Design the frame of a supply terminal that clamps one flexible conductor of 35 to 70 mm² onto a copper bar at 180 A.

- Datum: the bar's upper face, and the clamping screw's axis.
- The bar is 14 mm wide and 4 mm thick, and passes through the frame. Stops leave 7.3 mm behind the axis and 7.3 mm in front.
- An M10 × 1 screw comes down from above with a swivel pad, 14 mm across and 1.3 mm thick. It is tightened to 5 N·m, about 3.5 kN.
- A gauge of 14.2 × 13.1 mm must pass between bar and raised pad.
- Plastic walls stand 18.6 mm apart, on a shelf 6 mm below the bar's upper face, which holds the frame up while the screw is raised; a rubber cover lies 23.6 mm above the bar.
- Outdoors, under that cover. 100,000 a year.

The bar can carry the conductor, so the frame only has to tie the screw to the bar's underside.

Its window is 14.6 mm wide and 18.5 mm high: 4 for the bar, 13.2 for the conductor and 1.3 for the pad. The frame is 18.4 mm wide, which leaves 1.9 mm side walls, and 14 mm long, with 0.3 mm to either stop. The walls see 3,500 / (2 × 1.9 × 14) = 66 MPa of plain tension. The bar's edges press on the sole 1.25 mm inside the walls' middle, which adds bending of up to about 1,750 × 1.25 / (14 × 1.9² / 6) = 260 MPa. The sum is 326 MPa, which a hardened sintered steel of 600 MPa tensile strength bears.

The sole is just 2 mm thick, all that the shelf leaves under the bar. That is enough because the 4 mm bar on it is far stiffer in bending and bears near the side walls. The roof has no such help and loses 10 of its 14 mm to the thread, so it is 7 mm thick. That also gives seven turns of thread. The top ends 21.5 mm above the bar, below the cover.

Sintered steel suits this constant section: pressed along the window, tapped, hardened and coated with zinc flake.

The part in CadQuery (millimetres):

```python
"""Input cage. The bar's upper face lies at z = 10.5."""

import cadquery as cq

BOARD_TOP = 12
BUS_T = 4
JOGGLE = (6, 1.5)
IN_SEAT_Z = BOARD_TOP - JOGGLE[1]
IN_PAD = (14, 1.3)
IN_ENTRY = (14.6, 13.2)
IN_CAGE = dict(xs=(-7, 7), width=18.4, floor=IN_SEAT_Z - BUS_T, window=(IN_ENTRY[0], BUS_T + IN_ENTRY[1] + IN_PAD[1]), corners=(0.4, 0.4), sole=2, roof=7, thread=10, pitch=1)


def make_cage(xs, width, floor, window, corners, sole, roof, thread, **_):
    """A frame round bar and conductor, with a lead-in at its mouth; the screw runs in its roof at x = 0."""
    length = xs[1] - xs[0]
    height = sole + window[1] + roof
    opening = (
        cq.Workplane("YZ", origin=(xs[0], 0, floor + window[1] / 2))
        .rect(*window)
        .extrude(length)
        .edges("|X and <Z").fillet(corners[0])
        .edges("|X and >Z").fillet(corners[1])
    )
    cage = (
        cq.Workplane("YZ", origin=(xs[0], 0, floor - sole + height / 2))
        .rect(width, height)
        .extrude(length)
        .edges("|X").fillet(0.8)
        .cut(opening)
    )
    mouth = cage.faces(">X").val().innerWires()
    cage = cage.newObject(mouth).edges().chamfer(0.6)
    if thread:
        screw_hole = (
            cq.Workplane("XY", origin=(0, 0, floor + window[1] + roof))
            .circle(thread / 2)
            .extrude(-(roof + 1))
        )
        cage = cage.cut(screw_hole)
    return cage


result = make_cage(**IN_CAGE)
```
